On each side of a photometer's sample well a lens, 24.9 mm across, 7 mm thick at its centre and flat on one face, must be held with its axis 24.5 mm above the bed, in a part that also encloses the beam. Measured from the well's wall, the bed has two holes for M3 screws from below at 12.6 mm, 14 mm apart, and the screws reach 6 mm above the bed; on one side a housing's wall stands at 33 mm, with a collar that leaves 33 mm of width at the bed, 31.6 mm at 40 mm above it, and 40.5 mm of height over the part's end. On the other side a detector board closes the far end, with a photodiode 16.5 × 15 mm that reaches 2.2 mm in and two M3 screws 20 mm apart, 17 mm below the beam; the same part should serve both sides, 3,000 a year, at 5 to 40 °C.

A solid block with one bore through it is both lens seat and light-tight tube. I saw it from 30 × 40 mm bar in 6061 aluminium, mill the bores from the ends and anodise it black. The section fits inside the housing's collar, and the 31 mm length fills the space between well and housing but for about 2 mm.

The lens lies with its flat face on a step, in a seat 25 mm across and 8 mm deep. Its curved face then stays 1 mm inside the block, safe from knocks in assembly. The step stops it one way only and the seat is 0.1 mm loose, so the lens is glued in at its rim.

The rest of the bore is 23 mm. That leaves a 1 mm step under the lens and still admits the photodiode, whose diagonal is √(16.5² + 15²) = 22.3 mm.

Two M3 holes in the underside and two in the far end have 7.5 mm of thread. The end holes are used only on the detector's side, but they let one part serve both.

CAD program (CadQuery, mm):

```python
"""Lens block. Seats a lens and encloses the beam up to the well's wall. The detector board shuts the far end of the second one.

The bed is at y = 0, with y up. z runs along the beam from the lens's end, which stands 0.6 mm off the well's wall."""

import cadquery as cq

SEAM = 74
BEAM_Z = 98.5
BEAM_H = BEAM_Z - SEAM
MOUNT_W = 30
OPTIC_D = 25
APERTURE = 23
LENS_BLOCK_H = 40
LENS_BLOCK_L = 31
LENS_SEAT = 8
FOOT_HOLES = [(12, -7), (12, 7)]
DETECTOR_SCREWS = [(-10, -17), (10, -17)]

result = (
    cq.Workplane("XY")
    .box(MOUNT_W, LENS_BLOCK_H, LENS_BLOCK_L, centered=(True, False, False))
    .moveTo(0, BEAM_H)
    .circle(APERTURE / 2)
    .cutBlind(LENS_BLOCK_L)
    .moveTo(0, BEAM_H)
    .circle(OPTIC_D / 2)
    .cutBlind(LENS_SEAT)
)

for d, depth in ((3, 7.5), (2.5, 9)):
    foot_holes = (
        cq.Workplane("XZ")
        .pushPoints([(v, u) for u, v in FOOT_HOLES])
        .circle(d / 2)
        .extrude(-depth)
    )
    detector_holes = (
        cq.Workplane("XY", origin=(0, BEAM_H, LENS_BLOCK_L))
        .pushPoints(DETECTOR_SCREWS)
        .circle(d / 2)
        .extrude(-depth)
    )
    result = result.cut(foot_holes).cut(detector_holes)
```
